A 4.95 mm hardened rod slides 5.6 mm up and down through the aluminium body of an air gripper. Please design the bearing that guides it and also holds its seal in; 1,500 a year.

Take the shoulder in the body as zero, Z up. Above it is a seat of 9.5 H7, open at the top, 2.6 mm deep; a wedge passes just over its rim, so nothing may stand out. Below it is an 8 mm bore with a ledge at Z -3.2. A 5 x 8 x 2 mm seal lies on that ledge and needs 2.2 mm of height. The rod enters from above, after the bearing is in.

The rod is greased and may press sideways with 500 N at times. Air at 8 bar under the seal pushes the bearing upward with 25 N, and no screw or ring fits there.

With no room for a fastener, the press fit must hold the bush against the air. The outside is 9.54 js7 in the H7 seat, which is 0.017 to 0.048 tight. Seat, shoulder and bore are turned in one chucking so that they run true.

Phosphor bronze suits a greased, hardened rod. The head is 2.5 high and ends 0.1 below the rim. A spigot of 7.9 x 1 reaches into the seal's bore and leaves the seal its 2.2. It also lengthens the bearing to 3.5, or 3.2 after the countersink that leads the rod in. At 500 N that makes 500 / (5 × 3.2) = 31 MPa, which is high for so short a bush but only occasional.

The bore is 5.0. Pressing closes it by about 0.02 at most, so the rod keeps about 0.03 of play. A 0.15 chamfer on the head's lower edge starts it in the seat.

The model, in build123d:

```python
"""Rod bush. Bearing of the rod and back of its seal; the origin lies in the shoulder that stops it"""

from build123d import *

MOUTH_BREAK = 0.15
LEAD_IN = 0.3
ROD_D = 5
BUSH_D = 9.5
BUSH_PRESS = 0.04
BUSH_HEAD, BUSH_SPIGOT, BUSH_SPIGOT_PLAY = 2.5, 1, 0.1
ROD_SEAL_D = 8
DOWN = (Align.CENTER, Align.CENTER, Align.MAX)
UP = (Align.CENTER, Align.CENTER, Align.MIN)


def face_at(piece, z):
    """The largest level face at this height."""
    return piece.faces().filter_by(Plane.XY).filter_by_position(Axis.Z, z - 0.01, z + 0.01).sort_by(SortBy.AREA)[-1]


def counterbore(d, depth):
    Cylinder(d / 2, depth, align=DOWN, mode=Mode.SUBTRACT)


def countersink(d, size):
    Cone(d / 2, d / 2 + size, size, align=DOWN, mode=Mode.SUBTRACT)


with BuildPart() as bush:
    Cylinder((BUSH_D + BUSH_PRESS) / 2, BUSH_HEAD, align=UP)
    chamfer(face_at(bush, 0).edges(), MOUTH_BREAK)
    Cylinder((ROD_SEAL_D - BUSH_SPIGOT_PLAY) / 2, BUSH_SPIGOT, align=DOWN)
    with Locations((0, 0, BUSH_HEAD)):
        counterbore(ROD_D, BUSH_HEAD + BUSH_SPIGOT)
        countersink(ROD_D, LEAD_IN)

result = bush.part
```
